Each corner of a 99 g quadcopter needs one piece that holds motor and rotor bearings in line and serves as its landing leg. Datum: rotor axis, u outward along the arm, v across, z = 0 at the upper shell's bosses.

- Motor: 7 x 20 mm can, upright at u = -10, front face at z = -0.4. Two 0.8 mm wires leave its rear end and must come out near the top.
- Bushes on the rotor axis: 4 mm outside, 2 mm long, outer ends at z = 0 and z = -13.
- Screws from below, 1.7 mm: one at u = -18 from a seat at z = -1.4; two at v = ±7.4 through a propeller guard and a shell floor whose top is at z = -4.
- Openings in that floor, which is 1 mm thick: 9.4 mm round the motor's axis and 6.1 mm round the rotor's, joined by a 3.25 mm slot, and 4.9 mm for the wires' way up, centred 4 mm from the motor's axis at 135° from u. The two round the axes locate the piece and take side blows on the leg.
- The upper shell presses down from v = ±10 outward.
- Soft foot: shoulder at z = -29.6, spigot 4.6 x 3.2 mm, then a 2.8 mm neck through 1 mm of wall to a barb.

A fall can put 160 N up one leg. 400,000 a year.

One ABS moulding sets the 10 mm between motor and rotor, so the gear mesh does not depend on assembly. The motor's seat and the upper bush's are cored from above, the foot's socket and the lower bush's from below.

Tube and bore taper together, which keeps the wall near 0.95 mm. The can stands on a ledge. It is gripped there at 6.96 mm, all round but for the wire duct, and above by three ribs at 6.91 mm, which press in more easily than a full bore. An open duct beside the can brings the wires back up to a notch at the top.

Below the ledge the tube narrows to a 6.6 mm leg. A 1 mm deck with 1.25 mm ribs joins both tubes to the two floor screws, and its tail is 1.4 mm thick to fill the gap at the third. A web between the tubes runs down to z = -12.

By estimate the piece begins to yield at about the 160 N upward, and at far less across the leg. Both need a drop test.

The part in CadQuery (millimetres):

```python
"""Carrier."""

import math
import cadquery as cq

WALL = 1.0
DRAFT = 0.6  # of bosses, ribs and bores
PILOT_D, CLEAR_D, BOSS_D = 1.35, 1.9, 3.6
TOWER_D = 5.4
LEAD_IN, PLAY = 0.3, 0.2  # the play is the gap between the ribs and the shell's floor
FLOOR_Z = -5
TAIL_SCREW_U = -18
GUARD_SCREW_V = 7.4  # two screws clamp guard, floor and carrier together
MOTOR_D = 7
MOTOR_L = 20
MODULE, PINION_TEETH, GEAR_TEETH = 0.4, 10, 40
MOTOR_U = -MODULE * (PINION_TEETH + GEAR_TEETH) / 2
MOTOR_Z = -0.4  # the can's front face
BUSH_D = 4
BUSH_L = 2
PLATE_T, TAIL_T, EAR_W, EAR_V, GUSSET_T = 1, 1.4, 4.2, 11.3, 1.25
PRESS, RIB_PRESS = 0.04, 0.09  # interference of the round seats, and of the ribs on the motor
MOTOR_TUBE_D, MOUTH_D, RIB_ANGLE = 9.3, 7.4, 8  # and the width of the ribs that grip the can
LEDGE_Z, LEDGE_W = MOTOR_Z - MOTOR_L, 0.6  # the motor goes in from above and stands on a ledge
BEARING_TUBE_D, BEARING_TUBE_L, BEARING_BORE = 6, 13, 3.3
DUCT_R, DUCT_D, DUCT_ANGLE = 4, 2.1, 135  # the motor's wires lie folded up beside its can
DUCT_L, DUCT_NOTCH = 23.8, 3.8  # they leave the duct sideways, under the carrier's top
LEG_L, LEG_D, LEG_FLOOR_Z = 29.6, 6.6, -25.4
SPIGOT_D = 4.6
FOOT_NECK_D = 2.8
SPIGOT_L = LEG_L + LEG_FLOOR_Z - WALL


def tan(angle):
    return math.tan(math.radians(angle))


def turned(points):
    """A round solid from its half section in XZ."""
    return cq.Workplane("XZ").polyline(points).close().revolve(360, (0, 0), (0, 1))


def peg(d, z0, z1):
    """A round boss or core pin, d across at z0, that narrows towards z1."""
    height = abs(z1 - z0)
    cone = cq.Solid.makeCone(d / 2, d / 2 - height * tan(DRAFT), height, cq.Vector(0, 0, z0), cq.Vector(0, 0, z1 - z0))
    return cq.Workplane(obj=cone)


def pilot(z0, z1, d=PILOT_D, draft=0):
    """A cored hole from its mouth at z0, with a lead-in."""
    way = math.copysign(LEAD_IN, z1 - z0)
    mouth = d / 2 + abs(z1 - z0) * tan(draft)
    return turned([(0, z0), (mouth + LEAD_IN, z0), (mouth, z0 + way), (d / 2, z1), (0, z1)])


def rib(x0, x1, y0, y1, z0, z1):
    """A block that narrows from z0 towards z1."""
    by = abs(z1 - z0) * tan(DRAFT)
    return (
        cq.Workplane("XY", origin=((x0 + x1) / 2, (y0 + y1) / 2, z0))
        .rect(x1 - x0, y1 - y0)
        .workplane(offset=z1 - z0)
        .rect(x1 - x0 - 2 * by, y1 - y0 - 2 * by)
        .loft(ruled=True)
    )


def at_motor(part, angle=DUCT_ANGLE):
    """The part on the motor's axis, by default with x through the duct."""
    return part.rotate((0, 0, 0), (0, 0, 1), angle).translate((MOTOR_U, 0, 0))


def motor_bore():
    """A drafted bore that grips the can all round at the ledge and by three straight ribs from there up; under the ledge, room for the wires and the foot's barb."""
    bottom, seat, mouth = (MOTOR_D - PRESS) / 2, (MOTOR_D - RIB_PRESS) / 2, MOUTH_D / 2
    bore = turned(
        [(0, 0), (mouth, 0), (bottom, LEDGE_Z), (bottom - LEDGE_W, LEDGE_Z), (LEG_D / 2 - WALL + 0.3, LEG_FLOOR_Z), (0, LEG_FLOOR_Z)]
    )
    grip = (
        cq.Workplane("XZ")
        .polyline([(seat, LEDGE_Z), (seat, -3 * LEAD_IN), (mouth, -LEAD_IN), (mouth, LEDGE_Z)])
        .close()
        .revolve(RIB_ANGLE, (0, 0), (0, 1))
    )
    for k in range(3):
        bore = bore.cut(grip.rotate((0, 0, 0), (0, 0, 1), 60 + 120 * k - RIB_ANGLE / 2))
    return bore


def leg_outside():
    foot = MOTOR_TUBE_D / 2 + LEDGE_Z * tan(DRAFT)
    return turned(
        [(0, 0), (MOTOR_TUBE_D / 2, 0), (foot, LEDGE_Z - 0.4), (foot - LEDGE_W, LEDGE_Z - 1.4), (LEG_D / 2, -LEG_L), (0, -LEG_L)]
    )


def make_carrier():
    """Motor tube, leg and bearing tube under a ribbed deck, which three screws hold."""
    floor = FLOOR_Z + WALL
    reach, slant = math.hypot(MOTOR_U, GUARD_SCREW_V), math.degrees(math.atan2(GUARD_SCREW_V, -MOTOR_U))
    ears = cq.Workplane("XY").slot2D(2 * EAR_V, EAR_W, 90).extrude(-PLATE_T, taper=2)
    web = (
        cq.Workplane("XY")
        .polyline([(0, -GUARD_SCREW_V - 2), (0, GUARD_SCREW_V + 2), (MOTOR_U, 2), (MOTOR_U, -2)])
        .close()
        .extrude(-PLATE_T, taper=2)
    )
    tail = (
        cq.Workplane("XY", origin=((TAIL_SCREW_U + MOTOR_U) / 2, 0, 0))
        .slot2D(MOTOR_U - TAIL_SCREW_U + TOWER_D, TOWER_D)
        .extrude(-TAIL_T, taper=2)
    )
    carrier = (
        ears.union(web)
        .union(tail)
        .union(peg(BEARING_TUBE_D, 0, -BEARING_TUBE_L))
        .union(at_motor(leg_outside()))
        .union(at_motor(peg(DUCT_D + 2 * WALL + 0.3, 0, -DUCT_L - WALL).translate((DUCT_R, 0, 0))))
        .union(rib(MOTOR_U, 0, -GUSSET_T / 2, GUSSET_T / 2, 0, -BEARING_TUBE_L + 1))
        .union(rib(-GUSSET_T / 2, GUSSET_T / 2, -GUARD_SCREW_V, GUARD_SCREW_V, 0, floor + PLAY))
    )
    for side in (1, -1):
        screw = (0, side * GUARD_SCREW_V, 0)
        carrier = (
            carrier.union(at_motor(rib(0, reach, -GUSSET_T / 2, GUSSET_T / 2, 0, floor + PLAY), side * slant))
            .union(peg(BOSS_D + 0.1, 0, floor).translate(screw))
            .cut(pilot(floor, 0, draft=DRAFT).translate(screw))
        )
    return (
        carrier.cut(at_motor(motor_bore()))
        .cut(at_motor(peg(DUCT_D + 0.4, 0, -DUCT_L).translate((DUCT_R, 0, 0))))
        .cut(at_motor(rib(0, DUCT_R, -DUCT_D / 2 + 0.1, DUCT_D / 2 - 0.1, LEDGE_Z, -DUCT_L)))
        .cut(at_motor(rib(DUCT_R, 2 * DUCT_R, -DUCT_D / 2, DUCT_D / 2, 0, -DUCT_NOTCH)))
        .cut(at_motor(pilot(-LEG_L, SPIGOT_L - LEG_L, SPIGOT_D, DRAFT)))
        .cut(at_motor(pilot(SPIGOT_L - LEG_L, LEG_FLOOR_Z, FOOT_NECK_D)))
        .cut(pilot(0, -BUSH_L, BUSH_D - PRESS))
        .cut(pilot(-BEARING_TUBE_L, BUSH_L - BEARING_TUBE_L, BUSH_D - PRESS))
        .cut(peg(BEARING_BORE, 0, -BEARING_TUBE_L))
        .pushPoints([(TAIL_SCREW_U, 0)])
        .hole(CLEAR_D)
    )


result = make_carrier()
```
